Top flange of a furnace's exhaust stack, which stands on a roof of 1.5 mm sheet. It carries 400 m³/h to either of two site ducts. Heights are from its underside, on the stack's axis.

- **Stack:** pipe of 150 mm outside diameter, which ends at 15 mm. A ring of 196 mm diameter on the pipe supports the underside. Six M5 screws come up through it on a 176 mm circle, 8 mm past the ring.
- **Site pipe:** 6 inch class 150 pattern, 280 mm across, eight 22 mm holes on 241.3 mm. It seals on the top face. A push-in plug fits one hole.
- **Or a duct adaptor:** it seats on the top face with a spigot of 107.7 mm, 3 mm long. Four M5 screws on a 128 mm circle reach 13 mm below the face.
- A sensing tube rises inside, up to 38 mm from the axis.
- Indoors; 20 a year.

One flange has to suit two kinds of duct and sit on a thin roof. I turn it from 6061 plate, drill and tap it, then powder coat it with threads, socket and bore masked. A coat of about 0.08 mm would clog the threads and take most of the socket's 0.1 mm of play a side. Its volume is about 1.3 million mm³, or 3.5 kg. In steel it would put 10 kg on the stack.

The outside is 280 mm, with eight 22 mm holes on 241.3 mm for the site's pipe. From below, a socket 150.2 mm wide and 15 mm deep centres it on the stack.

Above the socket the bore narrows to 108 mm, which centres the adaptor's spigot and clears the sensing tube. The shoulder this leaves is 14 mm thick, so the adaptor's screws have their full 13 mm of thread. That makes the flange 29 mm thick in all.

The six threads from below are blind, 12 mm deep. Through holes would break the face on which the site's pipe seals. The edges of socket and bore have 1 mm chamfers as lead-ins.

The part in build123d (millimetres):

```python
"""Stack flange."""

from functools import cache
from math import cos, radians, sin
from build123d import *

FURNACE_L = 1372
CABINET_H = 1041
FOOT_H, STAND_H = 51, 254
STAND_TOP = FOOT_H + STAND_H
ROOF = STAND_TOP + CABINET_H
MID_X = FURNACE_L / 2
PLATE = 2
RUN_OUT = {3: 2.5, 4: 3.5, 5: 4, 6: 4.5}  # blind holes go so far past the screw, for the tap and the drill's point
LEAD_IN = 0.5  # half the chamfer on socket and bore
STACK_D, STACK_H, STACK_FOOT = 150, 97, 196
FLANGE_D, FLANGE_T, FLANGE_CIRCLE, FLANGE_HOLE, FLANGE_SOCKET = 280, 29, 241.3, 22, 15  # 6 inch class 150 bolt pattern
FLANGE_TOP = ROOF + STACK_H - FLANGE_SOCKET + FLANGE_T
ADAPTOR_H = 18
FLANGE_BORE = 108


def on(places, points, z=0):
    """The points (x, y) on each of the places, at the height z over it."""
    return [at * Pos(x, y, z) for at in places for x, y in points]


def behind(places, grip):
    """The places turned over and moved back by the grip: here, where the heads of the screws from below bear."""
    return [at * Pos(0, 0, -grip) * Rot(180, 0, 0) for at in places]


def circle(d, count, start=0):
    return [(d / 2 * cos(radians(start + 360 * k / count)), d / 2 * sin(radians(start + 360 * k / count))) for k in range(count)]


STACK_HOLES = circle(STACK_FOOT - 20, 6, 30)
FLANGE_AT, ADAPTOR_AT = [Pos(MID_X, 0, FLANGE_TOP - FLANGE_T)], [Pos(MID_X, 0, FLANGE_TOP)]
FLANGE_SEATS = behind(on(FLANGE_AT, STACK_HOLES), PLATE)
ADAPTOR_SEATS = on(ADAPTOR_AT, circle(128, 4, 45), ADAPTOR_H - 6)
CUT = Mode.SUBTRACT
ON_BASE = (Align.CENTER, Align.CENTER, Align.MIN)


def boss(d, start, end, at=((0, 0),), plane=Plane.XY, mode=Mode.ADD):
    with BuildSketch(plane.offset(start)) as outline:
        with Locations(*at):
            Circle(d / 2)
    extrude(outline.sketch, end - start, mode=mode)


def bore(d, start, end, at=((0, 0),), plane=Plane.XY):
    boss(d, start, end, at, plane, CUT)


def outline_of(points, plane):
    """A sketch through points (u, v), or (u, v, radius) where the corner is round."""
    with BuildSketch(plane) as outline:
        Polygon(*[point[:2] for point in points], align=None)
        for u, v, radius in (point for point in points if len(point) == 3):
            fillet(outline.vertices().sort_by_distance((u, v, 0))[0], radius)
    return outline.sketch


def turned(points, mode=Mode.ADD):
    """The profile (radius, z) revolved about z."""
    revolve(outline_of(points, Plane.XZ), Axis.Z, mode=mode)


def drill(places, screws, d, depth=12):
    """Holes under the screws, in the piece that stands at these places. Tapped holes have the thread's diameter."""
    with Locations(*[at.inverse() * screw * Pos(0, 0, -depth) for at in places for screw in screws]):
        Cylinder(d / 2, depth, align=ON_BASE, mode=CUT)


def tap(places, screws, d, length):
    """Blind threads for screws of this length."""
    drill(places, screws, d, length + RUN_OUT[d])


def rims(piece, *rings):
    """The round edges (diameter, z) about the piece's axis."""
    return [edge for edge in piece.edges().filter_by(GeomType.CIRCLE) for d, z in rings if abs(2 * edge.radius - d) < 1e-3 and (edge.arc_center - Vector(0, 0, z)).length < 1e-3]


@cache
def make_stack_flange():
    r, inside, socket = FLANGE_D / 2, FLANGE_BORE / 2, STACK_D / 2 + 0.1
    with BuildPart() as flange:
        turned([(socket, 0), (r, 0, 2), (r, FLANGE_T, 2), (inside, FLANGE_T), (inside, FLANGE_SOCKET), (socket, FLANGE_SOCKET)])
        chamfer(rims(flange, (2 * socket, 0), (FLANGE_BORE, FLANGE_T)), 2 * LEAD_IN)
        bore(FLANGE_HOLE, 0, FLANGE_T, circle(FLANGE_CIRCLE, 8))
        drill(FLANGE_AT, ADAPTOR_SEATS, 5, 30)
        tap(FLANGE_AT, FLANGE_SEATS, 5, 10)
    return flange.part


result = make_stack_flange()
```
